- Last stop of a tilting cradle, used only if its limit switch fails. 40 a year.
- Sits on the outer face of a toothed sector, 222 mm from the tilt axis.
- Seat in that face: bore 40 mm, 14 deep. Behind it lie 6 mm of sector with a 15.5 mm hole, then 17 mm of plate, mild steel S235, with an M14 thread.
- It strikes the flat nose of a steel bar, square on. The bar begins 6 mm off the sector's face and is 45 deep. Its position will be set to suit.
- A fixed wall stands 51 mm off the face. Nothing else projects within 55 mm of the seat's centre.
- Force: 118 kN at rest, about 163 kN on impact (estimate), along the sector's face.

The force must go into the sector by shape and not through the screw. A spigot of 39.7 mm, 13 long, fills the seat and takes the shear: 163,000 N over 1,050 mm² round the screw hole is 155 MPa. I turn the peg from C45.

It stands 30 mm proud, which overlaps the bar by 24 and leaves 21 to the wall. The force also tries to tip the peg about its rim, and only the screw resists. At 80 mm diameter, less a 1 mm chamfer, with even contact about 17.5 mm off the face and the spigot bearing about 6.5 mm below it, the screw sees 163 × 24 / 39 = 100 kN. An M14 of class 12.9 has a proof load of 112 kN. Contact at the tip alone would exceed it, so the bar's nose must sit square.

The head sinks 17 mm into the peg, out of the wall's way, and an M14 × 50 then uses the full 17 mm of thread. In S235 that isn't enough: the plate's thread has about 654 mm² in shear and yields at 0.58 × 225 × 654 = 85 kN, 15 short of the screw's 100. So I ask the plate's designer for S355 at the same 17 mm, whose thread holds 0.58 × 345 × 654 = 131 kN. The peg and its screw stay the same.

The part in OpenSCAD (millimetres):

```openscad
// Stop peg. z = 0 is the spigot's end; the sector's face lies at z = 13, and the peg stands up from it.

$fn = 96;

CLEAR_14 = 15.5;  // ISO 273 medium
BREAK = 1;
// on the left sector, by a screw of class 12.9; it stops the running drive and the payload together
PEG_D = 80;
PEG_L = 30;
PEG_SPIGOT_D = 40;
PEG_SINK = 17;
SECTOR_SINK = 14;
SINK_14 = 24;
END_GAP = 1;

spigot_r = (PEG_SPIGOT_D - 0.3) / 2;
spigot_l = SECTOR_SINK - END_GAP;
length = spigot_l + PEG_L;
eps = 0.01;

// A bore with a flat floor and a lead-in, down from z = 0.
module socket(d, depth) {
    rotate_extrude()
        polygon([
            [0, -depth],
            [d / 2, -depth],
            [d / 2, -BREAK],
            [d / 2 + BREAK + eps, eps],
            [0, eps]
        ]);
}

// The turned outline, with a chamfer on each edge that stands out.
module body() {
    rotate_extrude()
        polygon([
            [0, 0],
            [spigot_r - BREAK, 0],
            [spigot_r, BREAK],
            [spigot_r, spigot_l],
            [PEG_D / 2 - BREAK, spigot_l],
            [PEG_D / 2, spigot_l + BREAK],
            [PEG_D / 2, length - BREAK],
            [PEG_D / 2 - BREAK, length],
            [0, length]
        ]);
}

difference() {
    body();
    translate([0, 0, -eps])
        cylinder(d = CLEAR_14, h = length + 2 * eps);
    translate([0, 0, length])
        socket(SINK_14, PEG_SINK);
}
```
